People on the bank and in other boats must notice our grey survey boat. This outer panel gives the cabin's starboard wall its bright colour. Sixty a year.

Datum: x from the bow, y to starboard from the boat's middle, z from the ground, in mm. The wall behind is flat aft of x 615, with its outer face at y 190, and turns 5° inward ahead of it, with a 600 radius. It starts at x 258, and its lower edge is at z 264, rising 4.5° ahead of x 610. The roof's tail ends at x 1,410, and above z 283 it rounds forward with a 135 radius.

A lit band runs along the upper wall between x 385 and 1,290 and must stay uncovered. Its lower edge is at z 376.5 at the front end and 305.6 at the aft end. An arched strip of the same colour lies over it. The strip's tips meet this panel along the lines x/z 350/389 to 366/382 and 1,320/305 to 1,411/315.

Two M4 screws that hold the cabin to the deck pass through at x 780 and 1,162, z 278. No load but knocks against jetties; sun and rain.

Colour over a large area, and no load, suit a thin skin. I use 1.5 mm 5052, laser-cut, bent to follow the wall's taper, and powder-coated yellow. It is bonded to the wall, and the two cabin screws clamp it as well through 4.5 mm holes.

The panel covers most of the front of the wall, under an edge that slopes down aft, then drops to a low strip that runs aft under the light. The strip is 40 mm high, from z 265 to 305. That is enough to surround the screws at z 278 while leaving the lit band and the wall below it open. A 300 mm radius joins the strip to the rising front part, so there is no sharp inner corner.

The lower edge stays 1 mm above the wall's own edge. At the back the panel runs to x 1,411 and covers the tail's seam between z 273 and 314. But at z 315 the rounded tail is already at x 1,406, so with a straight aft edge the panel's upper corner would stand out 5 mm as a bare, sharp tip that can catch a hand or a jetty. Above z 283 the aft edge therefore follows a 136 mm radius about x 1,275, z 283, which keeps it 1 mm outside the tail, and the upper corner is rounded by 3 mm. The lower corner's 18 mm radius runs smoothly into that curve. This bares the aft tip of the arched strip above it, which is a thinner point still, so I ask the strip's designer to round that tip by 1 mm before the strip is cut, which also brings it inside the tail's edge. The edges of the outline and of the two screw holes are broken by 0.25 mm, since coating thins on a sharp edge, and the screws bear right beside the holes' edges.

CAD program (CadQuery, mm):

```python
"""Starboard panel."""

import math
import cadquery as cq

FLOOR_Z = 264
BEND_X = 610
RISE = 4.5
CABIN_X = (213, 1410)
CABIN_HALF = 190
ROOF_Z = 418
KNUCKLE_X = 615
KNUCKLE_R = 600
TAPER = 5
TAIL_R = 135
TAIL_AT = (CABIN_X[1] - TAIL_R, ROOF_Z - TAIL_R)  # x and z of the middle of the tail's rounding
TIP_R = 3  # on the upper aft corner
WALL_X = 258
PANEL_T = 1.5
BOND = 0.1
EDGE_BREAK = 0.25  # on the outline and the screw holes, both faces
PANEL_CREST = [(1411, 315), (1220, 360), (1103, 379), (993, 390), (855, 395), (668, 395), (507, 393), (350, 389)]
BAND_TOP = [(366, 382), (507, 384), (668, 386), (855, 383), (978, 374), (1103, 356), (1220, 330), (1320, 305)]
PANEL_KNEE = (606, 305)
KNEE_R = 300
SIDE_SCREW_X, SIDE_SCREW_Z = (780, 1162), 278
CLEAR = {3: 3.4, 4: 4.5, 5: 5.5, 8: 9}


def cabin_half(x):
    return CABIN_HALF - max(KNUCKLE_X - x, 0) * math.tan(math.radians(TAPER))


def side_line(out):
    """Points in plan, fore to aft, of a line so far outside the cabin's side; the middle three are on the bend."""
    taper, x0, r = math.radians(TAPER), CABIN_X[0], KNUCKLE_R + out
    cx, cy = KNUCKLE_X + KNUCKLE_R * math.tan(taper / 2), CABIN_HALF - KNUCKLE_R
    bend = [(cx - r * math.sin(a), cy + r * math.cos(a)) for a in (taper, taper / 2, 0)]
    return [(x0, cabin_half(x0) + out / math.cos(taper)), *bend, (CABIN_X[1] + 10, CABIN_HALF + out)]


def sill(x):
    return FLOOR_Z + max(BEND_X - x, 0) * math.tan(math.radians(RISE))


def tip_angle(r):
    """Where a radius r about the tail's middle meets the seam to the arched strip."""
    (x0, z0), (x1, z1) = BAND_TOP[-1], PANEL_CREST[0]
    slope = math.atan2(z1 - z0, x1 - x0)
    height = (z0 - TAIL_AT[1]) * math.cos(slope) - (x0 - TAIL_AT[0]) * math.sin(slope)
    return math.degrees(slope + math.asin(height / r))


def side_panel():
    x0, (x1, _), low = WALL_X + 2, PANEL_CREST[0], FLOOR_Z + 1
    tail_r, heel_r = x1 - TAIL_AT[0], TAIL_AT[1] - low  # the aft edge's radii, round the tail and below it
    angle = math.radians(tip_angle(tail_r))
    tip = (TAIL_AT[0] + tail_r * math.cos(angle), TAIL_AT[1] + tail_r * math.sin(angle))

    inner, outer = side_line(BOND), side_line(BOND + PANEL_T)
    strip = (
        cq.Workplane("XY")
        .moveTo(*inner[0])
        .lineTo(*inner[1])
        .threePointArc(inner[2], inner[3])
        .lineTo(*inner[4])
        .lineTo(*outer[4])
        .lineTo(*outer[3])
        .threePointArc(outer[2], outer[1])
        .lineTo(*outer[0])
        .close()
        .extrude(ROOF_Z)
    )

    outline = (
        cq.Workplane("XZ")
        .moveTo(*BAND_TOP[-1])
        .lineTo(*PANEL_KNEE)
        .lineTo(*BAND_TOP[0])
        .lineTo(*PANEL_CREST[-1])
        .lineTo(x0, ROOF_Z - 1)
        .lineTo(x0, sill(x0) + 1)
        .lineTo(BEND_X, low)
        .lineTo(x1 - heel_r, low)
        .tangentArcPoint((x1, TAIL_AT[1]), relative=False)
        .tangentArcPoint(tip, relative=False)
        .close()
        .pushPoints([(x, SIDE_SCREW_Z) for x in SIDE_SCREW_X])
        .circle(CLEAR[4] / 2)
        .extrude(2 * CABIN_HALF, both=True)
    )
    for (x, z), r in ((PANEL_KNEE, KNEE_R), (tip, TIP_R)):
        outline = outline.edges("|Y").edges(cq.selectors.NearestToPointSelector((x, 0, z))).fillet(r)

    return strip.intersect(outline)


sheet = side_panel()

# the rims of both faces and the screw holes, without the lines where the bend begins and ends
result = sheet.edges("(not (|Y or |Z)) or (|Z and <X)").chamfer(EDGE_BREAK)
```
